The drone's camera head hangs from a rubber-mounted plate, and this bracket joins the two. Datum: floor under the aircraft's centre, y aft, z up, mm.

Above, the plate is 1.5 thick, with its underside at z 102 and its rear edge at y 28.5. It has 2.4 holes on the centre plane at y 9 and 19. Camera leads come over that edge and run down behind; they must not chafe on it.

Below, the head's yoke lies against the bracket's rear at y 35, between z 46 and 56, with 2.4 holes at x ±4.5, z 51. The camera tilts about y −6, z 58.5, and its back sweeps a radius of 26.4.

Head and yoke weigh about 0.2 kg, centred near the tilt axis, so a 4 g landing brings 8 N. We need 20,000 a year.

The bracket has to reach round a moving camera, so its front is hollowed to a 30 mm radius about the tilt axis, 3.6 mm clear of the sweep.

It is a channel, 20 mm wide at its open rear with 1.5 mm walls, thinned to 0.9 mm in the straight front above the hollow, moulded in PA6-GF30. The open side lets the core out. At its narrowest, level with the tilt axis, it is 11 mm deep, with a section modulus of about 87 mm³. The landing load gives 8 N x 33 mm / 87 = 3 MPa, so strength is ample.

Thread-forming screws hold both neighbours. Two bite into a thick rib under the top face, and two into bosses at the rear.

The leads drop through a notch 9 mm wide in the top's rear edge. In front of it a lip stands just behind the plate and 0.8 mm above it, which keeps them off the metal edge.

The part in CadQuery (millimetres):

```python
"""Hanger."""

import math
import cadquery as cq

WALL = 1.5
DRAFT = 1
FINE_DRAFT = 0.6
INSIDE_R, ROOT_R = WALL / 2, 0.5  # inside corners between walls, and the roots of ribs and bosses
PILOT = 1.7
TAPPING_BOSS = 4.6
SIDES = (1, -1)


def tan(degrees):
    return math.tan(math.radians(degrees))


def polar(radius, degrees):
    return radius * math.cos(math.radians(degrees)), radius * math.sin(math.radians(degrees))


TILT_Y = -6
TILT_Z = 58.5
YOKE_BACK = 41
YOKE_ARM = (-12.5, -2.5)
YOKE_SCREW_X = 4.5
HANGER_X, HANGER_R, HANGER_TOP, HANGER_FRONT, HANGER_SCREW_YS = 10, 30, 102, 1, (9, 19)
HARNESS_Y, HARNESS_NOTCH = 30, 9  # the leads are laid into an open notch behind the lower plate
PLATE_T = 1.5
LOWER_PLATE = (53, 57, 6.5)
HANGER_BACK, HANGER_FOOT, YOKE_SCREW_Z = TILT_Y + YOKE_BACK, TILT_Z + YOKE_ARM[0] - 1, TILT_Z + sum(YOKE_ARM) / 2


def rod(root, tip, d, draft):
    """A boss, pin or hole: d across at its tip, wider by its draft toward its root."""
    way = cq.Vector(*tip) - cq.Vector(*root)
    cone = cq.Solid.makeCone(d / 2 + way.Length * tan(draft), d / 2, way.Length, cq.Vector(*root), way)
    return cq.Workplane(obj=cone)


def rooted(body, boss):
    """The body with a boss added, its root rounded where the two meet."""
    skins = [body.shells().val(), boss.shells().val()]

    def meets(edge):
        middle = cq.Vertex.makeVertex(*edge.positionAt(0.5).toTuple())
        return all(middle.distance(skin) < 1e-3 for skin in skins)

    return body.union(boss).edges().filter(meets).fillet(ROOT_R)


def hanger_body(inset):
    """A channel that is open to the rear; its hollow front clears the tilting camera."""
    r, top, foot = HANGER_R + inset, HANGER_TOP - inset, HANGER_FOOT + inset
    arc = [(TILT_Y + y, TILT_Z + z) for y, z in (polar(r, a) for a in (math.degrees(math.asin((foot - TILT_Z) / r)), 25, 68))]
    profile = (
        cq.Workplane("YZ")
        .moveTo(*arc[0])
        .threePointArc(arc[1], arc[2])
        .lineTo(HANGER_FRONT + inset, top - inset / 3)
        .lineTo(HANGER_BACK, top)
        .lineTo(HANGER_BACK, foot - 0.3)
        .close()
        .extrude(HANGER_X, both=True)
    )
    back_x = HANGER_X - inset
    front_x = back_x - 40 * tan(DRAFT)
    drafted = (
        cq.Workplane("XY")
        .polyline([(-front_x, HANGER_BACK - 40), (front_x, HANGER_BACK - 40), (back_x, HANGER_BACK), (-back_x, HANGER_BACK)])
        .close()
        .extrude(200)
    )
    return profile.intersect(drafted)


# The room inside the shell has all its edges rounded but those of its mouth
room = hanger_body(WALL).edges("not >Y").fillet(INSIDE_R)
hanger = hanger_body(0).cut(room)
core = hanger_body(WALL / 2)  # bosses end halfway into the walls

# Boss for the top screws
boss_x, boss_z, boss_y = TAPPING_BOSS - 0.2, 6.8, HANGER_SCREW_YS[1] + 3.5
flare = 2 * boss_y * tan(FINE_DRAFT)
top_boss = (
    cq.Workplane("XZ", origin=(0, 0, HANGER_TOP - boss_z / 2))
    .rect(boss_x + flare, boss_z + flare)
    .workplane(offset=-boss_y)
    .rect(boss_x, boss_z)
    .loft(ruled=True)
)
hanger = rooted(hanger, top_boss.intersect(core))

# Bosses for the yoke screws
for s in SIDES:
    x = s * YOKE_SCREW_X
    boss = rod((x, HANGER_BACK - 14, YOKE_SCREW_Z), (x, HANGER_BACK, YOKE_SCREW_Z), TAPPING_BOSS - 0.2, FINE_DRAFT)
    hanger = rooted(hanger, boss.intersect(core))
    hanger = hanger.cut(rod((x, HANGER_BACK, YOKE_SCREW_Z), (x, HANGER_BACK - 7, YOKE_SCREW_Z), PILOT, FINE_DRAFT))

# Lip between the lower plate and the harness notch
lip_y = LOWER_PLATE[1] / 2 + 0.2
hanger = hanger.union(
    cq.Workplane("XY", origin=(0, lip_y, HANGER_TOP - 0.5))
    .box(HARNESS_NOTCH + 4, HARNESS_Y - lip_y, PLATE_T + 1.3, centered=(True, False, False))
)

# Top screw holes and harness notch
for y in HANGER_SCREW_YS:
    hanger = hanger.cut(rod((0, y, HANGER_TOP + 1), (0, y, HANGER_TOP - 5.6), PILOT, FINE_DRAFT))
hanger = hanger.cut(
    cq.Workplane("XY", origin=(0, HARNESS_Y, HANGER_TOP - 3))
    .box(HARNESS_NOTCH, HANGER_BACK - HARNESS_Y, 6, centered=(True, False, False))
)

result = hanger
```
